The stereo camera of a robot mower looks out through an opening in the outer shell. Rain that gets under the shell must not reach the camera bay.

- The opening is 148 × 82 mm with 8 mm corners, in a flat panel. Its centre is the datum.
- Below the panel stands a fixed wall that follows the opening. Its upper edge is 1.8 mm wide and runs from 2.1 to 3.9 mm outside the opening's edge.
- The gap between panel and wall is 2 mm.
- Shell and wall may be 1 mm out of line.
- The shell comes off for service and goes back on; the seal must come away with it and must not hang into the camera's view.
- Outdoors, sun and hose water.

The gap is small and flat, and the screws that hold the shell shouldn't have to fight the seal. Soft closed-cell foam, die-cut from self-adhesive sheet, does this without a mould.

It is 3 mm thick, so the 2 mm gap squeezes it by a third. That takes up some unevenness in two large mouldings. The frame is 6 mm wide and starts 0.5 mm outside the opening, which keeps it out of view. The wall's edge then has 1.6 mm of foam on its inner side and 2.6 mm on the outer, enough for 1 mm of misalignment either way. The frame measures 161 × 95 mm outside, with rounded corners that follow the wall. It sticks to the shell's panel, so it lifts off with the shell and meets the bare edge again afterwards.

The part in CadQuery (millimetres):

```python
"""Dam gasket. The opening's centre, the datum, lies at x = 0, y = -333 here, and the front is toward -y. The foam's underside is on z = 0; its top sticks to the panel."""

import cadquery as cq

CAMERA_OPENING = ((74, -374, 8), (74, -292, 8))
DAM_GASKET_T = 3


def outline(corners, thickness, inset=0):
    """The rounded block over the opening with front and rear corners (x, y, radius) at +x, moved in by inset."""
    (x, front, r), (_, rear, _) = corners
    return (
        cq.Workplane("XY", origin=(0, (front + rear) / 2, 0))
        .rect(2 * (x - inset), rear - front - 2 * inset)
        .extrude(thickness)
        .edges("|Z")
        .fillet(r - inset)
    )


thickness = DAM_GASKET_T

result = outline(CAMERA_OPENING, thickness, -6.5).cut(outline(CAMERA_OPENING, thickness, -0.5))
```
